The upper stem turns the disc of a 16 bar water valve from the gearbox above. Heights are from the bore centre. The disc offers a 13 mm square hole from 22 to 39 mm, then a 16 mm round one to 48 mm. Bushes of 16 mm bore lie at 56 to 76 mm and of 18 mm bore at 145 to 165 mm. A 22 mm seal land runs from 165.5 mm to a fixed retaining washer, with a 19 mm hole, at 181 mm. The drive has a 20 mm clearance bore from 192.5 mm and a 14 mm square socket from 204.5 to 225.5 mm. The stem carries 55 N·m, 153 N·m when blocked, and 6.4 kN sideways from the disc. It goes in from above and must stay in, and stay tight, with the drive removed under pressure. Quantity: 3,000 a year.

Strength in water points to stainless 420 bar, bought hardened to 600 MPa yield, turned, milled and passivated.

The disc's force acts 22 mm from the middle of the first bush, so a 16 mm stem bends at 6,435 × 22 / 402 = 352 MPa. The 13 mm square is the weakest place in torsion and yields at about 155 N·m: 2.8 times the working torque, but hardly above the blocked one.

Diameters grow upwards from 16 to 18 to 21.8 mm, so the stem drops in from the top. The 21.8 mm part is a collar 15 mm long with two grooves for 2 mm O-rings. Its top lies 0.2 mm under the washer, which holds the 608 N that 16 bar puts on the land.

The upper square starts at 203 mm, so its shoulder stays 1.5 mm below the socket and can't lift the drive.

CAD program (FreeCAD, mm):

```python
"""Upper stem."""

import FreeCAD as App
import Part
from FreeCAD import Vector

PLAY = 0.05  # running fits, taken off the shaft
TOP = 192
RETAINER_SEAT = 11
LAND_D = 22
LAND_END = 26.5
BUSH_END = 47
HUB_END = 48
STEM_D, HEAD_D, DISC_SQUARE, SQUARE_R, GEAR_SQUARE = 16, 18, 13, 1.5, 14  # ISO 5211 square 14 at the top
DRIVE_END = 26
GROOVE_W, GROOVE_DEPTH = 2.65, 1.6  # for 2 mm O-rings
STEM_FOOT, STEM_TOP, HEAD_Z, SQUARE_Z = HUB_END - DRIVE_END + 1, TOP + 32, TOP - BUSH_END - 1, TOP + 11
COLLAR_FOOT, COLLAR_TOP, COLLAR_PLAY = TOP - LAND_END + 0.3, TOP - RETAINER_SEAT - 0.2, 0.2
DISC_SQUARE_L, STEM_RINGS = 17, (COLLAR_FOOT + 4.5, COLLAR_TOP - 4.5)


def ring_groove(d, z, play=PLAY):
    """The walls of an O-ring groove in a shaft, going up."""
    low, high = z - GROOVE_W / 2, z + GROOVE_W / 2
    return [((d - play) / 2, low), (d / 2 - GROOVE_DEPTH, low), (d / 2 - GROOVE_DEPTH, high), ((d - play) / 2, high)]


def stem_profile():
    r, head, collar = (STEM_D - PLAY) / 2, (HEAD_D - PLAY) / 2, (LAND_D - COLLAR_PLAY) / 2
    return [(r - 1, STEM_FOOT), (r, STEM_FOOT + 1), (r, HEAD_Z - 3), (head, HEAD_Z), (head, COLLAR_FOOT), (collar - 0.5, COLLAR_FOOT), (collar, COLLAR_FOOT + 0.5),
            *[p for z in STEM_RINGS for p in ring_groove(LAND_D, z, COLLAR_PLAY)], (collar, COLLAR_TOP), (head, COLLAR_TOP), (head, STEM_TOP - 1), (head - 1, STEM_TOP)]


points = [(0, STEM_FOOT), *stem_profile(), (0, STEM_TOP), (0, STEM_FOOT)]
profile = Part.Face(Part.makePolygon([Vector(x, 0, z) for x, z in points]))
stem = profile.revolve(Vector(0, 0, 0), Vector(0, 0, 1), 360)

for size, z, length in ((DISC_SQUARE, STEM_FOOT, DISC_SQUARE_L), (GEAR_SQUARE, SQUARE_Z, STEM_TOP - SQUARE_Z)):
    side = size - PLAY
    square = Part.makeBox(side, side, length, Vector(-side / 2, -side / 2, z))
    uprights = [e for e in square.Edges if abs(e.tangentAt(e.FirstParameter).z) > 0.9]
    square = square.makeFillet(SQUARE_R, uprights)
    stem = stem.cut(Part.makeCylinder(HEAD_D, length, Vector(0, 0, z)).cut(square))

result = stem.removeSplitter()
Part.show(result)
```
